To anchor cables of 6 to 15 mm against 80 N of pull, a plug needs a gripping ring between its threaded neck and its gland nut, at 200,000 a year. The ring's front face is the datum and rests on a step in the neck, whose bore has radius 15.4 mm and four keys 90 degrees apart, 1.8 wide, reaching in to radius 14.2 and 9 long. A rubber sleeve inside it tapers from radius 11.5 at the datum to 8.8 at 20.3, and the nut brings a 35 degree ribbed cone, radius 16.4 at its wide end, from 32 forward to 21.5 when turned with 5 Nm; the grip must open again when the nut is undone.

Gripping, centring and springing open can all come from one moulding in PA6, which bends well enough for integral fingers.

A base 6 mm long sits on the step, and four keyways 2.2 mm wide stop the nut from dragging it round. From it rise four fingers, 1.8 mm thick, tapering from 13 to 9 mm wide, with flat inner faces 11.7 mm from the axis to clear the sleeve.

Each ends in a jaw with five teeth, steep against the cable's pull. The jaws stand 15.2 mm apart when open and flare by 19 degrees, so they come nearly parallel on a thin cable. Their backs are ball faces of 7 mm radius, which keep contact with the cone as they tilt.

A 6 mm cable needs about 16 degrees of bend over 12 mm: 0.9 x 0.28 / 12 = 2.1% strain, with higher peaks. The fingers may keep a slight set there, which I accept for the wide range.

The model, in build123d:

```python
"""Clamping ring."""

from math import cos, radians, sin, tan
from build123d import *

DRAFT = 0.6
SLOPE = tan(radians(DRAFT))
WALL = 1.9
PLAY = 0.2
NECK_R = 17.3
SEAT_R = 12.2
SEAT_W = 2
STEP_R = SEAT_R + SEAT_W
RIB_W = 1.8
NECK_BORE_R = NECK_R - WALL
CLAMP_BASE_L = 6
FINGERS, FINGER_R, FINGER_T, FINGER_ROOT_W, FINGER_TIP_W, FINGER_FLEX = 4, 13.5, 1.8, 13, 9, 12
HEEL_R, HEEL_X, HEEL_Z = 7, 9.5, 29.5  # the ball face on which the cone bears
JAW_R, JAW_Z, JAW_W, JAW_FACE_W, JAW_FLARE = 7.6, 29.2, 5.5, 2.6, 19
JAW_TEETH, JAW_PITCH, JAW_TOOTH_H = 5, 1.9, 0.4
FINGER_ANGLES = [i * 360 / FINGERS for i in range(FINGERS)]


def outline(*corners, on=Plane.XZ):
    """A face through corners (u, v) or (u, v, radius); by default the half section of a round piece."""
    with BuildSketch() as sketch:
        with BuildLine():
            Polyline([c[:2] for c in corners], close=True)
        make_face()
        for u, v, radius in (c for c in corners if len(c) == 3):
            fillet(sketch.vertices().sort_by_distance((u, v, 0))[0], radius)
    return on * sketch.face()


def side(angle, r=0):
    """The plane that faces outward at this angle, r from the axis; its y runs along the plug."""
    c, s = cos(radians(angle)), sin(radians(angle))
    return Plane((r * c, r * s, 0), x_dir=(-s, c, 0), z_dir=(c, s, 0))


def drafted(face, length, angle=DRAFT):
    """A face drawn out along its plane's normal, its sides leaning in by the angle."""
    plane = Plane(face.center(), z_dir=face.location.z_axis.direction)
    with BuildPart() as part:
        extrude(face, length, dir=plane.z_dir)
        draft(part.faces().sort_by(Axis(plane.origin, plane.z_dir))[1:-1], plane, angle)
    return part.part


def clamp_bore():
    """The room inside the base and the fingers, up to the jaws' first tooth."""
    across = 2 * (FINGER_R - FINGER_T)
    with BuildSketch() as sketch:
        Rectangle(across, across)
        chamfer(sketch.vertices(), (across - FINGER_ROOT_W) / 2 - PLAY / 2)
    return drafted(sketch.face(), JAW_Z)


def jaw():
    """A toothed jaw, steep against the cable's pull, under a crowned back that stiffens the finger's end."""
    face = Pos(JAW_R, 0, JAW_Z) * Rot(Y=JAW_FLARE)
    land, half, bevel = 0.4, JAW_W / 2, (JAW_W - JAW_FACE_W) / 2
    teeth = [(x, i * JAW_PITCH + z) for i in range(JAW_TEETH) for x, z in ((JAW_TOOTH_H, -0.35), (0, 0), (0, land))]
    length, start = teeth[-1][1], CLAMP_BASE_L + FINGER_FLEX
    with BuildPart() as part:
        with BuildSketch(side(0, HEEL_X)):
            with BuildLine():
                heel = CenterArc((0, HEEL_Z), HEEL_R, -14, 98)
                Polyline(heel @ 1, (0, (heel @ 1).Y), (0, start), (FINGER_R - HEEL_X - 0.2, start), heel @ 0)
            make_face()
        revolve(axis=Axis((HEEL_X, 0, 0), (0, 0, -1)), revolution_arc=180)
        split(bisect_by=Plane.YZ.offset(FINGER_R - FINGER_T))
        extrude(face * outline((5, -0.5), *teeth, (3.2, length), (5.5, length / 2)), HEEL_R + 1, both=True)
        flank = [(0, half - bevel), (bevel, half), (2 * HEEL_R, half - 0.1)]
        section = outline(*flank, *[(x, -y) for x, y in flank[::-1]], on=Plane.XY)
        extrude(face * section, FINGER_FLEX, both=True, mode=Mode.INTERSECT)
    return part.part


base_r, half = NECK_BORE_R - PLAY, RIB_W / 2 + PLAY
edge = [(FINGER_ROOT_W / 2 + 2, 0), (FINGER_ROOT_W / 2 + 2, CLAMP_BASE_L), (FINGER_ROOT_W / 2, CLAMP_BASE_L, 1.5), (FINGER_TIP_W / 2, JAW_Z, 1)]
leaf = outline(*edge, *[(-u, *rest) for u, *rest in edge[::-1]], on=side(0, FINGER_R))
flank = [(half + 0.8, 0), (half, 0.8), (half, CLAMP_BASE_L)]
with BuildPart() as ring:
    Cylinder(NECK_BORE_R, CLAMP_BASE_L, align=(Align.CENTER, Align.CENTER, Align.MIN))
    for angle in FINGER_ANGLES:
        extrude(Rot(Z=angle) * leaf, 2 * FINGER_T, dir=-side(angle).z_dir)
        keyway = outline(*flank, *[(-u, z) for u, z in flank[::-1]], on=side(angle, STEP_R - PLAY))
        extrude(keyway, WALL, dir=side(angle).z_dir, mode=Mode.SUBTRACT)
    revolve(outline((0, 0), (base_r, 0), (base_r - JAW_Z * SLOPE, JAW_Z), (0, JAW_Z)), mode=Mode.INTERSECT)
    add(clamp_bore(), mode=Mode.SUBTRACT)
    add([Rot(Z=angle) * jaw() for angle in FINGER_ANGLES])

result = ring.part
```
